A lever in a small gripper swings 12 degrees each way on this shaft, two million times a year, greased. The shaft lies in a 4 mm hole straight through an aluminium body 28 mm thick. The lever, 4 mm thick with a 4 mm bore, sits at mid-thickness in a slot 4.2 mm high. An M3 set screw comes in at right angles, 7 mm from mid-thickness, and must keep the shaft from sliding out. The lever presses on it with up to 190 N. Neither end may stand proud of the body, since both faces are used for mounting. The yearly need is 600.

The slot is barely higher than the lever, so the shaft is loaded almost purely in shear: 190 N over two sections of 12.4 mm² is under 8 MPa. Wear matters more than strength. I use 100Cr6, hardened to 60 HRC and ground centreless to 3.97 mm.

At 26.4 mm long it lies 0.8 mm below each face of the body.

The set screw drops into a turned waist, 3.4 mm in diameter and 3.15 mm wide. It therefore holds the shaft by shape as well as by pressure, and any burr it raises stays below the ground surface, so the shaft can still be drawn out. There is a waist on each side of the middle. The fitter can put the shaft in either way round, and both ends are turned alike. Small chamfers lead it through the lever.

The model, in build123d:

```python
"""Lever shaft."""

from build123d import *

MOUTH = 0.3  # chamfer at both ends
LOCK_Z = -7
SHAFT_D, SHAFT_L, SHAFT_WAIST_D, SHAFT_WAIST_W = 3.97, 26.4, 3.4, 3.15  # waists for the set screw, either way round
SIDES = (1, -1)

with BuildPart() as shaft:
    Cylinder(SHAFT_D / 2, SHAFT_L)
    chamfer(shaft.edges().filter_by(GeomType.CIRCLE), MOUTH)
    with BuildSketch(Plane.XZ):
        with Locations(*[(SHAFT_WAIST_D / 2, side * LOCK_Z) for side in SIDES]):
            Rectangle(SHAFT_D, SHAFT_WAIST_W, align=(Align.MIN, Align.CENTER))
    revolve(axis=Axis.Z, mode=Mode.SUBTRACT)

result = shaft.part
```
